Please design the body of a pneumatic swing clamp. Heights are from its mounting face, on the rod's axis.

- Fixture: four M6 screws on a 50 mm square; base 75 mm square at most.
- Cover, from below: M45 × 1, shoulder at 6 mm, then a 40.9 mm spigot with an O-ring, up to 10.5 mm.
- Piston: 40 mm bore. It stops against your roof at 50 mm. At the bottom its ring lies at 19 to 22.3 mm, and must not catch on a port edge when fitted from below.
- 16 mm rod: bush 16 × 18 × 8, U-cup 16 × 22 × 3, wiper 16 × 22 × 3. The arm's underside comes down to 73 mm.
- Two G1/8 ports on one side, one to each side of the piston, also for R1/8 fittings that enter 7.4 mm.

Air reaches 0.7 MPa, and the arm bends the rod with 38 N·m. Coolant mist and chips are about. It may weigh 0.5 kg. We need 3,000 a year.

Half a kilogram rules out steel, so I use 6061-T6 bar: turned and bored, then milled, drilled and tapped. Hard anodising gives the piston a hard surface. It closes the bores by 0.025 mm, so cylinder and bush seat are cut that much over.

The barrel is 55 mm across. Its 7.5 mm wall sees only 0.7 × 20 / 7.5 = 1.9 MPa. The base is 64 mm square and 23 mm thick.

Above the roof, bush, seal, wiper and their webs stack up to 18 mm, so the top face is at 68 mm, 5 mm under the arm. The bush seat is 0.5 mm deeper than the bush, so the piston meets the roof first.

Both ports have 10 mm of thread. The upper one meets a 5 mm drilling up from the roof. The lower one stops short of the bore, and a 3 mm drilling at 12 mm height finishes the way. It opens into a scoop 0.4 mm deep, which sets its edge back from the passing ring.

The upper port has a flat of its own. A G1/8 fitting seals with a ring on a flat face, and across 16 mm the round barrel falls away by 27.5 − √(27.5² − 8²) = 1.2 mm, so on the bare barrel it would leak. An 18 mm end mill, sunk 1.2 mm deep, leaves a flat 16 mm wide, and the port's thread and drilling are measured from there. The flat reaches 3 mm below the roof, where it leaves 6.3 mm of wall, which sees 0.7 × 20 / 6.3 = 2.2 MPa.

The model, in CadQuery:

```python
"""Silver body."""

import math
import cadquery as cq

SIDE, BASE, BARREL, HEIGHT = 64, 23, 55, 68
SHOULDER, ROOT = 0.5, 0.5
HOLE, HOLE_PITCH = 6.6, 50
PORT_Z = 12
MOUTH = 16.5
BORE = 40  # fine-bored, hard-anodised and greased
STROKE = 26
EDGE, LEAD_IN = 0.3, 0.5  # edge breaks and chamfers
DRILL_POINT = 140
CORNER = 2.5
COAT_ROOM = 0.025  # hard anodising closes a bore so much: cylinder and bush seat are cut that much over
HEAD = 18  # from the bore's roof to the top face
BUSH_D = 18
BUSH_H = 8
BUSH_SEAT = BUSH_H + 0.5  # so that the piston stops on the roof, never on the bush
LAND, LAND_D = 1, 16.5  # webs between bush, rod seal and wiper
GLAND_D, SEAL_W, WIPER_W = 22, 3.5, 3  # grooves for 16 x 22 seals
BORE_LEAD = 1.2  # length of the seals' lead-in
RELIEF_W, RELIEF_DEPTH = 1.5, 0.15  # behind the fine threads
PORT_D = 9.728
PORT_DRILL = 8.6
PORT_THREAD, PORT_DEPTH = 10, 11.5  # 8 of full thread and the tap's lead; a fitting enters 7.4 at most
PORT_X, PORT_BELOW_TOP, PORT_MOUTH = -13, 12, 10.4
FLAT_CUTTER, FLAT_DEPTH = 18, 1.2  # leaves a flat 16 wide on the barrel, for the sealing ring of a G1/8 fitting
LOW_PASSAGE, TOP_PASSAGE = 3, 5
TOP_PASSAGE_R, TOP_PASSAGE_DEPTH = 15.5, 4
SCOOP_D, SCOOP_DEPTH, SCOOP_R = 30, 0.4, 5
SCOOP_ANGLE, SCOOP_TOP = 235, 9  # its end from the cover's floor
COVER_THREAD = 45
COVER_SEAT = 6
SPIGOT_TOP = 10.5
SPIGOT_BORE, SPIGOT_ROOM = BORE + 2 * LEAD_IN, SPIGOT_TOP + EDGE
PISTON_H = 11.5


def point_length(d):
    return d / 2 / math.tan(math.radians(DRILL_POINT / 2))


def turned(plane, origin, outline):
    """Revolves an outline of (radius, height) about the plane's y axis."""
    return cq.Workplane(plane, origin=origin).polyline(outline).close().revolve(360, (0, 0, 0), (0, 1, 0))


def port(origin):
    """The cutter of a G1/8 port that enters along +Y: drill, thread and 90 degree countersink."""
    return turned("XY", origin, [
        (0, 0), (PORT_MOUTH / 2, 0), (PORT_D / 2, (PORT_MOUTH - PORT_D) / 2), (PORT_D / 2, PORT_THREAD),
        (PORT_DRILL / 2, PORT_THREAD), (PORT_DRILL / 2, PORT_DEPTH), (0, PORT_DEPTH + point_length(PORT_DRILL)),
    ])


roof, bore_r, seat_r = HEIGHT - HEAD, (BORE + COAT_ROOM) / 2, (BUSH_D + COAT_ROOM) / 2
floor = roof - STROKE - PISTON_H  # the cover's floor, on which the piston rests when clamped
seal = roof + BUSH_SEAT + LAND
wiper = seal + SEAL_W + LAND
low_port = (PORT_X, -SIDE / 2, PORT_Z)
top_port = (0, -(BARREL / 2 - FLAT_DEPTH), HEIGHT - PORT_BELOW_TOP)

scoop_r, scoop_angle = BORE / 2 + SCOOP_DEPTH - SCOOP_D / 2, math.radians(SCOOP_ANGLE)
scoop = (
    cq.Workplane("XY")
    .moveTo(scoop_r * math.cos(scoop_angle), scoop_r * math.sin(scoop_angle))
    .circle(SCOOP_D / 2)
    .extrude(floor + SCOOP_TOP)
    .faces(">Z").edges().fillet(SCOOP_R)
)

# Base with its mounting holes, ISO 273 medium
body = (
    cq.Workplane("XY")
    .box(SIDE, SIDE, BASE, centered=(True, True, False))
    .edges("|Z").chamfer(CORNER)
    .faces(">Z").workplane()
    .rarray(HOLE_PITCH, HOLE_PITCH, 2, 2)
    .hole(HOLE)
    .faces("|Z").edges().chamfer(EDGE)
)

# Barrel
body = (
    body.faces(">Z").workplane()
    .circle(BARREL / 2)
    .extrude(HEIGHT - BASE)
    .edges("%CIRCLE").edges(cq.selectors.RadiusNthSelector(-1)).edges("<Z").fillet(ROOT)
    .faces(">Z").edges().fillet(SHOULDER)
)

# Cover thread and seat, the seals' two lead-ins, bore, bush seat, seal grooves and rod opening
cavity = turned("XZ", (0, 0, 0), [
    (0, 0),
    (COVER_THREAD / 2, 0),
    (COVER_THREAD / 2, COVER_SEAT - RELIEF_W),
    (COVER_THREAD / 2 + RELIEF_DEPTH, COVER_SEAT - RELIEF_W),
    (COVER_THREAD / 2 + RELIEF_DEPTH, COVER_SEAT),
    (SPIGOT_BORE / 2 + LEAD_IN, COVER_SEAT),
    (SPIGOT_BORE / 2, COVER_SEAT + BORE_LEAD),
    (SPIGOT_BORE / 2, SPIGOT_ROOM),
    (bore_r, SPIGOT_ROOM + BORE_LEAD),
    (bore_r, roof),
    (seat_r + LEAD_IN, roof),
    (seat_r, roof + LEAD_IN),
    (seat_r, roof + BUSH_SEAT),
    (LAND_D / 2, roof + BUSH_SEAT),
    (LAND_D / 2, seal),
    (GLAND_D / 2, seal),
    (GLAND_D / 2, seal + SEAL_W),
    (LAND_D / 2, seal + SEAL_W),
    (LAND_D / 2, wiper),
    (GLAND_D / 2, wiper),
    (GLAND_D / 2, wiper + WIPER_W),
    (MOUTH / 2, wiper + WIPER_W),
    (MOUTH / 2, HEIGHT - EDGE),
    (MOUTH / 2 + EDGE, HEIGHT),
    (0, HEIGHT),
])
body = body.cut(cavity).cut(scoop)

# The upper port's flat, cut from clear of the barrel
body = body.cut(cq.Workplane("XZ", origin=top_port).circle(FLAT_CUTTER / 2).extrude(2 * FLAT_DEPTH))

# G1/8 ports: the lower one releases, the upper one clamps
body = body.cut(port(low_port)).cut(port(top_port))

# Passages from the ports to the bore
low_passage = cq.Workplane("XZ", origin=low_port).circle(LOW_PASSAGE / 2).extrude(-SIDE / 2)
top_passage = turned("XZ", (0, -TOP_PASSAGE_R, roof), [
    (0, 0), (TOP_PASSAGE / 2, 0), (TOP_PASSAGE / 2, TOP_PASSAGE_DEPTH),
    (0, TOP_PASSAGE_DEPTH + point_length(TOP_PASSAGE)),
])
result = body.cut(low_passage).cut(top_passage)
```
